When our tipping hopper dumps, its chute is stopped by two rubber blocks. This part backs them and ties the base together.

Datum: the middle height of the fork pockets, on the hopper's centre line.
- Fork pockets: two tubes, 200 x 60 mm, centred 274.5 mm each side, running through this part's plane.
- Rubber blocks: 210 x 100 mm, on its front face, centred under each pocket 89 mm down; two M10 bolts each, 120 mm apart.
- Rails: inner faces 633 mm each side, from 27 mm below to 75 mm above datum.
- Side tubes, 50 mm wide, lie inside the rails with their undersides 47 mm above datum.
- Gussets stand behind it along both sides of each pocket, down to 139 mm.
- The floor is 272 mm below datum.

Each block pushes rearward with 50 kN in a hard dump, which must leave no set, and 115 kN in the rare worst one. Outdoors; 600 a year.

The blows land well below the pockets, so the part is a deep plate rather than a tube: 8 mm thick, laser-cut, with a rearward flange bent along its 800 mm foot to stop the lower edge from bowing. The inside radius is 12 mm, so I use cold-forming steel S355MC.

Closed holes round the pockets would have to be threaded over them. Instead the top edge runs at the pockets' middle height, and each pocket lies in an open cradle 30 mm deep. The member goes on from below, and the torch reaches every seam. Outside the pockets the plate rises to meet the rails and the side tubes.

The bolt holes are 11 mm, which leaves room for zinc. I estimate about 205 MPa at 50 kN a block, to be tested. At 115 kN it will pass its yield and may keep a set; the brief allows that only as a rare event.

CAD program (FreeCAD, mm):

```python
"""Front member. Cradles the pockets, backs the bumpers and rises to the rails; every seam on it is open to the torch. y = 0 is the pockets' middle."""

import math

import FreeCAD as App
import Part
from FreeCAD import Vector

CASTER_H = 241.3
PAD_T = 4
RAIL_LEG = 102
RAIL_X = 633
RAIL_Z = CASTER_H + PAD_T
BASE_TOP = RAIL_Z + RAIL_LEG
MEMBER_FLANGE = 45
POCKET_W, POCKET_H, POCKET_T, POCKET_X = 200, 60, 4, 274.5  # 21-5/8 in fork centres
SILL_W = 50
SILL_H = 25
SILL_DROP = 3
FLOOR_RISE = 6
FLOOR_Z = BASE_TOP + FLOOR_RISE
WELD_PLAY = 0.4
HINGE_DROP = 35
HINGE_Z = FLOOR_Z - HINGE_DROP
PIN_D = 24
SWING_CLEAR = 4
POCKET_Z = HINGE_Z - PIN_D / 2 - SWING_CLEAR - POCKET_H / 2
BUMPER_H = 100
BUMPER_BOLTS = 120
BUMPER_ARM = 135
BUMPER_Z = HINGE_Z - BUMPER_ARM
FRONT_T = 8
FRONT_R = 12
FRONT_FOOT = 800
FRONT_DEPTH = POCKET_Z - BUMPER_Z + BUMPER_H / 2


def flange(width, y, t, r, length):
    """A bend up from the sheet's edge at y, and a plain flange beyond it."""
    s = math.sqrt(0.5)
    outer = r + t
    x = -width / 2
    a = Vector(x, y, 0)
    b = Vector(x, y - outer, outer)
    c = Vector(x, y - outer, outer + length)
    d = Vector(x, y - r, outer + length)
    e = Vector(x, y - r, outer)
    f = Vector(x, y, t)
    edges = [
        Part.Arc(a, Vector(x, y - outer * s, outer - outer * s), b).toShape(),
        Part.LineSegment(b, c).toShape(),
        Part.LineSegment(c, d).toShape(),
        Part.LineSegment(d, e).toShape(),
        Part.Arc(e, Vector(x, y - r * s, outer - r * s), f).toShape(),
        Part.LineSegment(f, a).toShape(),
    ]
    return Part.Face(Part.Wire(edges)).extrude(Vector(width, 0, 0))


def pocket(x):
    w = POCKET_W + WELD_PLAY
    box = Part.makeBox(w, POCKET_H, FRONT_T, Vector(x - w / 2, -POCKET_H / 2, 0))
    upright = [e for e in box.Edges if e.BoundBox.ZLength > FRONT_T / 2]
    return box.makeFillet(2 * POCKET_T - 1, upright)


top = BASE_TOP - SILL_DROP - SILL_H - POCKET_Z
half = [(FRONT_FOOT / 2, -FRONT_DEPTH), (RAIL_X, RAIL_Z - POCKET_Z), (RAIL_X, top), (RAIL_X - 2 * SILL_W, top), (FRONT_FOOT / 2 + 20, 0)]
bolts = [(x + dx, BUMPER_Z - POCKET_Z) for x in (-POCKET_X, POCKET_X) for dx in (-BUMPER_BOLTS / 2, BUMPER_BOLTS / 2)]

pockets = [pocket(x) for x in (-POCKET_X, POCKET_X)]
holes = [Part.makeCylinder(5.5, FRONT_T, Vector(x, y, 0)) for x, y in bolts]

outline = half + [(-x, y) for x, y in half[::-1]]
points = [Vector(x, y, 0) for x, y in outline + outline[:1]]
member = Part.Face(Part.makePolygon(points)).extrude(Vector(0, 0, FRONT_T))
member = member.cut(pockets + holes)
member = member.fuse(flange(FRONT_FOOT, -FRONT_DEPTH, FRONT_T, FRONT_R, MEMBER_FLANGE - FRONT_R))

result = member.removeSplitter()
Part.show(result)
```
